- Where it works: the joint between an end casting and the steel stack of a motor that is hosed down. One at each end, so 10,000 a year.
- Groove in the casting, centred on the shaft's axis: inner wall at radius 25.85 mm, 1.3 mm wide, 0.85 mm deep.
- Four M3 screws cross the joint at (±23.4, ±15.7) mm, just outside that ring. Round each the groove widens to a seat 5.4 mm across, equally deep.
- Water must reach neither the inside of the motor nor the screw holes.
- The stack's flat face closes the groove, metal to metal.
- One casting is fitted with its groove facing down.
- About 80 °C, with traces of bearing grease.

Two leaks have to be stopped: into the motor, and into the screw holes outside the ring. Separate O-rings round the screws would overlap the main ring, so I mould ring and eyes as one piece in nitrile.

The ring is 0.9 mm wide and runs unbroken inside all four screws. Each eye has a 3.1 mm bore for its screw and a rim of the same 0.9 mm, making it 4.9 mm across in a 5.4 mm seat. Where eye and ring meet, 0.3 mm fillets avoid a notch that could tear.

The height is 1.1 mm in a groove of 0.85, a squeeze of 23 percent. The section fills about 80 percent of the groove, so the rubber can spread. The free inner radius is 25.6 mm. Stretched by one percent onto the inner wall, the seal stays in while its casting is fitted face down. Edges are rounded by 0.35 mm.

The part in CadQuery (millimetres):

```python
"""Stack seal. A ring with an eye round each tie screw, drawn free about its middle plane. It is stretched onto the groove's inner wall, and squeezed by 23 percent."""

import math
import cadquery as cq

TIE_X = 23.4
TIE_Y = 15.7
STACK_GROOVE_R = 25.85
STACK_SEAL_W, STACK_SEAL_H, EYE_BORE, SEAL_STRETCH = 0.9, 1.1, 3.1, 0.25


def four(x, y):
    return [(x, y), (-x, y), (-x, -y), (x, -y)]


TIE_HOLES = four(TIE_X, TIE_Y)

bore = STACK_GROOVE_R - SEAL_STRETCH
bottom = (0, 0, -STACK_SEAL_H / 2)

eyes = (
    cq.Workplane("XY", origin=bottom)
    .pushPoints(TIE_HOLES)
    .circle(EYE_BORE / 2 + STACK_SEAL_W)
    .extrude(STACK_SEAL_H)
)
eye_bores = (
    cq.Workplane("XY", origin=bottom)
    .pushPoints(TIE_HOLES)
    .circle(EYE_BORE / 2)
    .extrude(STACK_SEAL_H)
)
ring_bore = cq.Workplane("XY", origin=bottom).circle(bore).extrude(STACK_SEAL_H)


def in_corner(edge):
    c = edge.Center()
    return abs(c.y) > 1 and abs(math.hypot(c.x, c.y) - bore - STACK_SEAL_W) < 0.01


result = (
    cq.Workplane("XY", origin=bottom)
    .circle(bore + STACK_SEAL_W)
    .extrude(STACK_SEAL_H)
    .union(eyes)
    .edges("|Z")
    .filter(in_corner)
    .fillet(0.3)
    .cut(ring_bore)
    .cut(eye_bores)
    .faces("|Z")
    .edges()
    .fillet(0.35)
)
```
